Where a pull rod leaves the front of a spectrophotometer, this part covers the sample chamber's steel wall and fills the opening around it. From the 6 mm rod's axis (x right, z up, mm), the chamber reaches from x -40 to 51 and down to z -21.5, two M3 screws go through its wall at (±17.5, -10.5), and a felt 12 square and 2 thick lies on it around the rod; the opening in the base runs from x -43.3 to 57.3 with its floor at z -27.5. The outer shell hangs in front down to z -3.5, its inside at least 6.4 mm ahead of the chamber's wall up to z 6.5 and nearer above, since it leans back by 6°, and has a slot for the rod that ends at z 5.5; the part bears only knocks and wiping, and 2,000 a year are required.

This is a cover that must close several gaps without touching the moving rod. It is injection moulded in black ABS, hollow from behind, with 2 mm walls and draft towards the front.

It is 100 mm wide at its rear edge, which leaves 0.3 mm at each side of the opening. The face is 32 mm high and stands 5.5 mm ahead of the chamber's wall, just behind the shell. Its top edge is 6.5 mm above the rod's axis and so covers the end of the shell's slot by 1 mm. The top is left open, since the shell hides it.

The sides and bottom are 16 mm deep and reach 10.5 mm back around the chamber, so the chamber's edges stay hidden at an angle.

Two bosses behind the screw holes rest on the chamber's wall. The screws then clamp solid plastic and don't bow the face. The boss around the rod stops 2.3 mm short of the wall, which leaves the 2 mm felt uncrushed. The rod's hole is 6.8 mm, 0.4 mm clear all round.

The part in CadQuery (millimetres):

```python
"""Front plate, from the pull rod's axis at the plate's face: x right, y up (the brief's z), z towards the front."""

import math
import cadquery as cq


def tan(angle):
    return math.tan(math.radians(angle))


FACIA_X, FACIA, FACIA_Y, FACIA_Z = -69, (100, 32, 16), -155, 48
FACIA_WALL = 2
BEAM_Y = -92
CHAMBER = (91, 115, 67.5)
FELT_T = 2
ROD_X = -76
ROD_Z = 73.5
ROD_D = 6
GUIDE_Z = 63
GUIDE_PITCH = 35


def block(centre, z, size, height, radius, draft):
    """A prism from z upward that narrows by its draft."""
    profile = cq.Sketch().rect(*size).vertices().fillet(radius)
    return cq.Workplane("XY", origin=(*centre, z)).placeSketch(profile).extrude(height, taper=draft)


def boss(centre, z, tip, d, draft=1.5):
    """A drafted boss from z to its tip, which is d across."""
    root = d + 2 * abs(tip - z) * tan(draft)
    cone = cq.Solid.makeCone(
        root / 2, d / 2, abs(tip - z), cq.Vector(*centre, z), cq.Vector(0, 0, tip - z)
    )
    return cq.Workplane(obj=cone)


def rod_holes():
    """The guide rods' screws and the pull rod, from the pull rod's axis."""
    return [((s * GUIDE_PITCH / 2, GUIDE_Z - ROD_Z), 3.4) for s in (-1, 1)] + [((0, 0), ROD_D + 0.8)]


def front_plate_body():
    centre = (FACIA_X - ROD_X, FACIA_Z + FACIA[1] / 2 - ROD_Z + 5)
    body = block(centre, -FACIA[2], (FACIA[0], FACIA[1] + 10), FACIA[2], 3.5, 0.5)
    body = body.faces(">Z").edges().fillet(2.5)
    top = FACIA_Z + FACIA[1] - ROD_Z
    above = (
        cq.Workplane("YZ")
        .polyline([
            (top, 0),
            (top + FACIA[2] * tan(3), -FACIA[2]),
            (top + 40, -FACIA[2]),
            (top + 40, 0),
        ])
        .close()
        .extrude(FACIA[0], both=True)
    )
    return body.cut(above)


depth, hollow = BEAM_Y - CHAMBER[1] / 2 - FACIA_Y, (FACIA[0] - 2 * FACIA_WALL, FACIA[1] + 10 - 2 * FACIA_WALL)
plate = front_plate_body().cut(
    block((FACIA_X - ROD_X, FACIA_Z + FACIA[1] / 2 - ROD_Z + 5), -FACIA[2], hollow, FACIA[2] - FACIA_WALL, 1.5, 0.5)
)
for (p, d), gap in zip(rod_holes(), (0, 0, FELT_T + 0.3)):
    plate = plate.union(boss(p, -FACIA_WALL, gap - depth, d + 3))
    plate = plate.cut(boss(p, -depth, 0, d, 0.6))

# the back of the front wall, but for its open upper edge
plate = plate.faces("|Z").faces(">Z[-2]").edges("not >Y").fillet(FACIA_WALL / 2)

result = plate
```
